Wanted: a wheel centre that joins a small gearmotor to a rubber tyre, put together by pupils without glue or screws.

Measure from the motor's front face, outboard. The motor is 12 by 10 mm in section and reaches into the wheel; its holder, wider than the motor, begins 9 mm behind that face. The shaft is 3 mm in diameter with a flat at 2.5 mm, and 9.3 mm long; round it a bush of 3.9 mm stands out 0.6 mm. The tyre is 19 mm wide, with its middle at 2.5 mm. Its bore is 16 mm long and tapers by 1 degree a side, from 25.3 mm at the outer end to 24.7 mm at the inner; it is meant to be stretched by 0.7 mm on the diameter all along. At its outer end it has a recess 2.5 mm deep for a rim of about 27.6 mm.

The wheel carries up to 3 N and a motor stall of 74 N mm, and may be pulled sideways with 2.4 N. An optical sensor, added later on the motor's side, should find twelve marks per turn. At six per rover, 12,000 a year.

At 12,000 a year a mould pays, and it can form the D bore and the twelve marks in one shot. The hub is ABS, an open cup with 1 degree of draft.

The barrel is 26 mm at the rim, which stretches the 25.3 mm bore as asked, and its draft follows the bore's taper, to 25.4 mm at the inner end. Its wall is 1.6 mm at the rim. The 27.6 mm flange, 2 mm thick, lies in the tyre's recess and stops the tyre from creeping outboard. Twelve gaps, 10 mm deep, divide the inner end into fingers for the sensor.

The boss begins 1 mm from the motor's face, clear of the bush, and its bore reaches past the tyre's middle, so the wheel load falls within its length.

The bore has 0.04 mm of play, so it slips on. At its end three slim ribs stand 0.1 mm into the shaft's outline and press it onto the flat, each behind a 1 mm ramp. Whether they hold against the 2.4 N sideways pull is still to be tested.

CAD program (CadQuery, mm):

```python
"""Hub. z points outboard from the tyre's middle; the motor's front face is at z = -2.5."""

import math
import cadquery as cq

HUB_R, HUB_WALL, HUB_FACE, HUB_BACK = 13, 1.6, 9, -9
FLANGE_R, FLANGE_T = 13.8, 2
FINGERS, FINGER_GAP, FINGER_ROOT = 12, 2.4, 1
BOSS_R, BOSS_END = 3, -1.5
HUB_EYE = 1.8  # the shaft stops on the step behind it
HUB_PLAY, HUB_RIB, HUB_RIB_R, HUB_RIB_L, HUB_RAMP = 0.04, 0.1, 0.25, 2, 1  # the bore slips on, and three slim crush ribs at its end grip the shaft
DRAFT, MOULD_R = 1, 0.5
SHAFT_D, SHAFT_FLAT, SHAFT_L = 3, 2.5, 9.3  # N20 D shaft
MOTOR_X = -2.5


def d_section(d, flat):
    """A D shaft, its flat toward +x."""
    return cq.Sketch().circle(d / 2).push([(flat, 0)]).rect(d, d, mode="s").reset()


def lean(depth):
    return depth * math.tan(math.radians(DRAFT))


seat = HUB_FACE - FLANGE_T
rim, boss = lean(seat - HUB_BACK), lean(seat - BOSS_END)
inside = HUB_R - HUB_WALL / 2
p = (
    cq.Workplane("XZ")
    .polyline([
        (0, HUB_FACE), (0, BOSS_END), (BOSS_R - boss, BOSS_END), (BOSS_R, seat),
        (HUB_R - HUB_WALL, seat), (HUB_R - HUB_WALL + rim, HUB_BACK), (HUB_R - rim, HUB_BACK),
        (HUB_R, seat), (FLANGE_R, seat), (FLANGE_R, HUB_FACE - 0.4), (FLANGE_R - 0.4, HUB_FACE),
    ])
    .close()
    .revolve(360, (0, 0, 0), (0, 1, 0))
    .edges(cq.selectors.BoxSelector((-inside, -inside, seat - 0.1), (inside, inside, seat + 0.1), boundingbox=True))
    .fillet(MOULD_R)
)

# gaps between the encoder fingers
half = FINGER_GAP / 2 + lean(FINGER_ROOT - HUB_BACK)
gap = (
    cq.Workplane("YZ")
    .workplane(offset=HUB_R - 2 * HUB_WALL)
    .polyline([(-half, HUB_BACK), (half, HUB_BACK), (FINGER_GAP / 2, FINGER_ROOT), (-FINGER_GAP / 2, FINGER_ROOT)])
    .close()
    .extrude(3 * HUB_WALL)
    .edges("|X")
    .edges(">Z")
    .fillet(MOULD_R)
)
for k in range(FINGERS):
    p = p.cut(gap.rotate((0, 0, 0), (0, 0, 1), 360 * k / FINGERS))

# N20 D shaft
p = p.cut(
    cq.Workplane("XY", origin=(0, 0, BOSS_END))
    .placeSketch(d_section(SHAFT_D + HUB_PLAY, SHAFT_FLAT + HUB_PLAY / 2))
    .extrude(MOTOR_X + SHAFT_L - BOSS_END)
)

# the ribs press it onto the flat; a ramp leads it onto each
rib_x, rib_z = SHAFT_D / 2 + HUB_RIB_R - HUB_RIB, MOTOR_X + SHAFT_L - HUB_RIB_L
ramp = cq.Solid.makeCone(HUB_RIB_R - HUB_RIB - HUB_PLAY, HUB_RIB_R, HUB_RAMP, cq.Vector(rib_x, 0, rib_z - HUB_RAMP))
rib = (
    cq.Workplane("XY", origin=(rib_x, 0, rib_z))
    .circle(HUB_RIB_R)
    .extrude(HUB_RIB_L)
    .union(cq.Workplane(obj=ramp))
)
for angle in (90, 180, 270):
    p = p.union(rib.rotate((0, 0, 0), (0, 0, 1), angle))

p = p.faces(">Z").workplane(origin=(0, 0, 0)).hole(HUB_EYE)

# lead-in
lead_in = cq.Solid.makeCone(SHAFT_D / 2 + 0.4, SHAFT_D / 2 - 0.6, 1, cq.Vector(0, 0, BOSS_END))
p = p.cut(cq.Workplane(obj=lead_in))

result = p
```
